The robot's battery pack, 150 x 61 x 50 mm and 1.3 kg, drops in from above and must land on two upright contact pins. It mustn't shift on stairs; allow jolts of 5 g. Design what holds it.

Datum: the surface that the pack stands over, below its middle; x along the pack, z up. A hull wall stands at y = -33, with M3 threads at x = ±50, z = 26.5. The contact block, 52 x 18 x 16 mm, hangs underneath, with M3 threads at x = 20 and 64. Its pins stand at x = 32 and 52, y = 0, in 12 mm insulating collars that rise 2 mm above the block. Self-adhesive strips 0.5 mm thick will lie between your piece and the pack. The deck's underside is at z = 54.5. A screwed hatch closes the opening over the pack, with its underside at z = 57.5; a 10 mm foam pad under it is squeezed to 7 mm and presses the pack down. The place is dry but dusty. We need one a year.

The pack needs a floor, four sides and an open top, hung from one wall. One blank of 2 mm aluminium 5052 does this: it is laser-cut and bent, and the corners stay open, so nothing is welded.

The long sides form a channel 62.5 mm wide inside, which leaves room for the pack and its strips. A 30 mm wide tongue stands at each end, 152 mm apart inside. These rims are 24 mm high, enough to locate the pack while it still lifts straight out. Against upward jolts the hatch and its foam hold it: even with the foam crushed flat, the pack could rise only 7 mm, and 16.5 mm of it would still stand between the rims. The pins, which stand 14 mm above the floor, would still reach 6.5 mm into it, so the power stays on. The wall side runs up to 36.5 mm to reach the threads.

At 5 g the pack pulls down with 64 N, 33 mm from the wall. That is 2.1 Nm, or about 86 N shared by two M3 screws 24 mm above the bend. The squeezed foam's push comes on top: even if it doubles the load, each screw carries only 86 N, and an M3 bears well over 1 kN. All screw holes are countersunk on the inside, so that the pack slides past the heads. The 2 mm floor ends level with the collars, which pass through 13 mm holes.

CAD program (FreeCAD, mm):

```python
"""Battery tray. A channel that hangs on the left wall, with a tongue bent up at each end."""

import FreeCAD as App
import Part
from FreeCAD import Vector

CLEARANCE = {2.5: 2.9, 3: 3.4, 4: 4.5, 5: 5.5, 6: 6.6, 8: 9.0}
SUNK_HEAD = 2.24  # ISO 10642, times the thread
COVER_T = 2
BATTERY, BATTERY_AT = (150, 61, 50), (140, -41, 135.5)
BATTERY_TRAY_SCREWS_X, BATTERY_TRAY_SCREW_Z = (90, 190), 162
SOCKET_X = 42
SOCKET_SCREWS = [(-22, 0), (22, 0)]
POLES_X = (-10, 10)
POLE_COLLAR_D = 12


def sunk_hole(size, place, way, depth):
    """Cutter for a countersunk screw, down from a place on a face that looks along way."""
    r, head_r = CLEARANCE[size] / 2, SUNK_HEAD * size / 2
    sink = head_r - r
    head = Part.makeCone(head_r, r, sink, place, -way)
    shank = Part.makeCylinder(r, depth - sink, place - way * sink, -way)
    return head.fuse(shank)


def folded(line, thickness, width, normal):
    """Sheet bent along a line that is its inner face, with the metal to the left; centred on the line's plane."""
    lefts = [normal.cross(b - a).normalize() for a, b in zip(line, line[1:])]
    outer = [p + (a + b) * (thickness / (1 + a.dot(b))) for p, a, b in zip(line, lefts[:1] + lefts, lefts + lefts[-1:])]
    section = Part.Face(Part.makePolygon(line + outer[::-1] + line[:1]))
    sheet = section.translated(normal * (-width / 2)).extrude(normal * width)
    for corners, radius in ((line[1:-1], thickness), (outer[1:-1], 2 * thickness)):
        bends = [e for e in sheet.Edges if any((e.CenterOfMass - c).Length < 0.01 for c in corners)]
        sheet = sheet.makeFillet(radius, bends)
    return sheet


BATTERY_LINER = (120, 20, 0.5)
BATTERY_END_LINER_L = 28
BATTERY_RIM = 24
BATTERY_ROOM = (BATTERY[0] / 2 + 1, BATTERY[1] / 2 + 1, -BATTERY[1] / 2 - BATTERY_LINER[2])  # the ends, the inner side and the wall's side

x, y, back = BATTERY_ROOM
screw_z = BATTERY_TRAY_SCREW_Z - BATTERY_AT[2]

channel = folded(
    [Vector(0, y, BATTERY_RIM), Vector(0, y, 0), Vector(0, back, 0), Vector(0, back, screw_z + 10)],
    COVER_T, BATTERY[0] - 24, Vector(1, 0, 0))
tongues = folded(
    [Vector(x, 0, BATTERY_RIM), Vector(x, 0, 0), Vector(-x, 0, 0), Vector(-x, 0, BATTERY_RIM)],
    COVER_T, BATTERY_END_LINER_L + 2, Vector(0, -1, 0))
tray = channel.fuse(tongues).removeSplitter()

holes = [sunk_hole(3, Vector(u - BATTERY_AT[0], back, screw_z), Vector(0, 1, 0), COVER_T) for u in BATTERY_TRAY_SCREWS_X]
holes += [sunk_hole(3, Vector(SOCKET_X + u, v, 0), Vector(0, 0, 1), COVER_T) for u, v in SOCKET_SCREWS]
holes += [Part.makeCylinder((POLE_COLLAR_D + 1) / 2, COVER_T, Vector(SOCKET_X + u, 0, -COVER_T)) for u in POLES_X]

result = tray.cut(holes).removeSplitter()
Part.show(result)
```
